In the robot's wrist a plate separates the greased gears from two electric motors and their plugs. Your part seals the plate's edge all round.

The plate is 62.1 × 84.8 mm and 8 mm thick. Half way through its thickness a groove 2.7 mm wide runs round the edge. The groove's floor is a rectangle of 59.5 × 82.2 mm with 1 mm corner radii. The plate stands in an opening of 62.7 × 85.4 mm with almost sharp corners. Three sides of that are milled aluminium. The fourth is a cover, screwed on afterwards. The plate slides in sideways, along its 62 mm side, with the seal already on it.

Nothing moves once it is fitted. The grease is at hardly any pressure and reaches about 60 °C. Make 400 a year.

An O-ring cord would have to be bent round four tight corners. A flat frame cut to the groove's own shape lies in it without stretch, so I laser-cut it from 2 mm nitrile sheet, which stands grease at 60 °C.

The inside matches the groove's floor, 59.5 × 82.2 mm. The frame is 2 mm wide, which makes it 63.5 × 86.2 mm outside. It stands 0.4 mm beyond the opening on each side, a squeeze of 20%. That seals still joints, and the plate can still be pushed in by hand.

Rubber needs somewhere to go. The section is 2 × 2 = 4 mm², and the space between groove floor and wall is 2.7 × 1.6 = 4.3 mm², so it can spread without jamming. The outer corners have a 1 mm radius. They still reach past the opening's corners, so they stay pressed.

The model, in build123d:

```python
"""Motor plate seal."""

import math
from build123d import *

CUT = Mode.SUBTRACT


def point(side, level, u=0, v=0):
    return Vector({"X": (level, u, v), "Y": (u, level, v), "Z": (u, v, level)}[side[-1]])


def oblong(u0, u1, v0, v1, r=0):
    return [(u0, v0, r), (u1, v0, r), (u1, v1, r), (u0, v1, r)]


def corner_ways(corners):
    """Each corner with its radius, and the ways in and out of it."""
    spots = [Vector(c[0], c[1]) for c in corners]
    for k, c in enumerate(corners):
        yield spots[k], c[2] if len(c) > 2 else 0, (spots[k] - spots[k - 1]).normalized(), (spots[(k + 1) % len(spots)] - spots[k]).normalized()


def inset(corners, wall):
    """An anticlockwise outline, moved in by a wall."""
    moved = []
    for p, r, a, b in corner_ways(corners):
        q = p + Vector(-a.Y - b.Y, a.X + b.X) * (wall / (1 + a.dot(b)))
        moved.append((q.X, q.Y, r and max(r - math.copysign(wall, a.cross(b).Z), 1)))
    return moved


def outline(plane, corners):
    """The sketch of a polygon (u, v) or (u, v, corner radius)."""
    turns = []
    for p, r, a, b in corner_ways(corners):
        half = math.radians(a.get_angle(b)) / 2
        middle = p + (b - a).normalized() * (r / math.cos(half) - r) if r else p
        turns.append((p - a * r * math.tan(half), middle, p + b * r * math.tan(half)))
    with BuildSketch(plane) as sketch:
        with BuildLine():
            for before, turn in zip(turns[-1:] + turns, turns):
                if (turn[0] - before[2]).length > 1e-6:
                    Line(before[2], turn[0])
                if (turn[2] - turn[0]).length > 1e-6:
                    ThreePointArc(*turn)
        make_face()
    return sketch.sketch


def slab(axis, corners, start, end, draft=0, mode=Mode.ADD):
    """An outline extruded along an axis from one level to another."""
    way = point(axis, math.copysign(1, end - start))
    face = outline(Plane(point(axis, start), point(axis, 0, 1, 0), point(axis, -1 if axis == "Y" else 1)), corners).face()
    extrude(face if face.normal_at().dot(way) > 0 else -face, abs(end - start), taper=draft, mode=mode)


CORD = 2
GROOVE_DEEP = 1.6
WRIST_OUT = -126
MOTOR_FACE, CARRIER_BACK, RIB_FLOOR, RIB_HALF = 899, 907, -63.3, 42.7
MOTOR_PLATE_SEAT = oblong(WRIST_OUT, RIB_FLOOR, -RIB_HALF, RIB_HALF, 0.3)
SEAL_GROOVE = inset(MOTOR_PLATE_SEAT, GROOVE_DEEP)
SEAL_LEVEL = (MOTOR_FACE + CARRIER_BACK) / 2

with BuildPart() as seal:
    slab("X", inset(MOTOR_PLATE_SEAT, GROOVE_DEEP - CORD), SEAL_LEVEL - CORD / 2, SEAL_LEVEL + CORD / 2)
    slab("X", SEAL_GROOVE, MOTOR_FACE, CARRIER_BACK, mode=CUT)

result = seal.part
```
